- 2,000 a year, for an air valve at 2 to 10 bar.
- Job: slide between two end positions, joining supply to one outlet and the other outlet to its exhaust.
- Datum: middle of the body's bore. The spool's middle travels 2.5 mm to each side.
- Bore 10 mm. Ring galleries, 4.4 wide and 13.4 in diameter: supply at 0, outlets at ±10, exhausts at ±19.5. A 1 mm ramp flanks each gallery and opens each bore end at ±30.
- Six bought rubber seals, 1.5 wide and 2.15 deep, which sit on a 6 mm diameter and must stand 0.15 beyond the bore's radius before fitting.
- A piston with a 7 mm nose pushes each end, 28 mm from the spool's middle, with up to 254 N; the far piston stops it.
- Free area along the spool: well above 20 mm².

Two seals per outlet do the switching, one more at each end keeps air in. I place the pairs at ±8.5 and ±11.5. At the end of travel the working seals stand at 6 and 14, on plain bore between the ramps, while their partners hang in the galleries. The outer seals at ±25.8 run from 23.3 to 28.3 and never leave the bore.

It is turned from 6061 bar in one chucking, so lands and grooves share an axis. Hard anodising gives the sliding lands a wear surface.

Lands are 9.92, a clearance of 0.08 in the bore. Grooves are 1.6 wide with a 6 floor, and collars at least 0.9 thick hold each seal's sides. The neck between lands is 6.4, which leaves 46 mm² for air.

The weakest section is a groove floor: 254 N / 28.3 mm² = 9 MPa, which is low for this alloy.

The model, in OpenSCAD:

```openscad
// Spool.

$fn = 96;

LEAD_IN = 0.3;  // chamfer that a seal or a sliding piece passes
BORE = 10;
OUTLET_X = 10;
SPOOL_D = 9.92;
NECK_D = 6.4;
SPOOL_END = 28;
GROOVE_D = 6;
GROOVE_W = 1.6;
COLLAR = 0.9;
SEAL_PITCH = 3;
END_SEAL_X = 25.8;
HEAD_SEALS = [OUTLET_X - SEAL_PITCH / 2, OUTLET_X + SEAL_PITCH / 2];
SEAL_XS = [for (s = [-1, 1], x = concat(HEAD_SEALS, [END_SEAL_X])) s * x];
eps = 0.01;

// From and to of the four lands along the spool.
function spool_lands() =
    let (
        edge = GROOVE_W / 2 + COLLAR,
        right = [
            [HEAD_SEALS[0] - edge, HEAD_SEALS[1] + edge],
            [END_SEAL_X - edge, SPOOL_END]
        ]
    )
    concat([for (i = [1, 0]) [-right[i][1], -right[i][0]]], right);

// Half section, with the spool's axis along y.
module spool_profile() {
    difference() {
        union() {
            translate([0, -SPOOL_END])
                square([NECK_D / 2, 2 * SPOOL_END]);
            for (land = spool_lands())
                translate([0, land[0]])
                    square([SPOOL_D / 2, land[1] - land[0]]);
        }
        for (end = [0, 1])
            mirror([0, end])
                translate([SPOOL_D / 2, SPOOL_END])
                    polygon([
                        [-LEAD_IN - eps, eps],
                        [eps, -LEAD_IN - eps],
                        [eps, eps]
                    ]);
        for (x = SEAL_XS)
            translate([GROOVE_D / 2, x - GROOVE_W / 2])
                square([(BORE - GROOVE_D) / 2, GROOVE_W]);
    }
}

module spool() {
    rotate_extrude()
        spool_profile();
}

spool();
```
